This plate joins the cold array of a cryopump, which freezes air and argon at 10 to 20 K, to the flat end of the refrigerator's second stage. Centred on the pump axis, that end is 64 mm across, with four M4 holes on a 55 mm circle at 45 degrees to the axes and an indium foil that is open in its middle 34 mm; three 8 mm posts on an 88 mm circle, the first at 0 degrees, carry 0.85 kg of dishes and charcoal behind the plate, and a thin cap with a flat floor of about 140 mm, which has 4.5 mm holes for the station's screws and one in its centre, lies on its front. The stage lifts an estimated 8 W at 14 K and has to cool all the copper on it within 75 minutes, in high vacuum and in any position, and 400 pumps are made a year.

Every gram of copper here lengthens the cool-down, so the plate covers only what it has to join. Its outline is a triangle through the three post centres, widened by 10 mm all round. The straight sides then lie 32 mm from the axis and just cover the 64 mm station. It weighs 0.17 kg; a disc with the same margin round the posts would weigh 0.32.

It is cut from 4 mm OFHC copper sheet, drilled and nickel plated. If the posts brought in all 8 W, the 12 mm from post to station would cost about 2.7 W × 12 mm / (80 mm² × 1 W/mm K) = 0.4 K, as OFHC copper conducts at least 1 W/mm K at 14 K.

The posts are brazed into 8.1 mm holes, which leave 6 mm of copper around them. Four 4.5 mm holes pass the station's screws. A fifth in the centre vents the space inside the indium foil, which would otherwise be a slow leak into the vacuum.

The part in CadQuery (millimetres):

```python
"""Array plate."""

from math import cos, radians, sin
import cadquery as cq

CLEAR_4 = 4.5
SLIP = 0.1  # play of the posts in their holes, for the braze
STATION_2_PCD = 55
POST_PCD = 88
POST_D = 8
PLATE_T = 4
PLATE_EDGE = 10


def polar(r, angle):
    return r * cos(radians(angle)), r * sin(radians(angle))


def circle_of(pcd, n, start=0):
    return [polar(pcd / 2, start + 360 * k / n) for k in range(n)]


ARRAY_BOLTS = circle_of(STATION_2_PCD, 4, 45)
ARRAY_HOLES = [*ARRAY_BOLTS, (0, 0)]  # the middle one vents the room inside the indium foil
POSTS = circle_of(POST_PCD, 3)

result = (
    cq.Workplane("XY")
    .polyline(POSTS)
    .close()
    .offset2D(PLATE_EDGE)
    .extrude(PLATE_T)
    .pushPoints(POSTS)
    .circle((POST_D + SLIP) / 2)
    .cutBlind(PLATE_T)
    .pushPoints(ARRAY_HOLES)
    .circle(CLEAR_4 / 2)
    .cutBlind(PLATE_T)
)
```
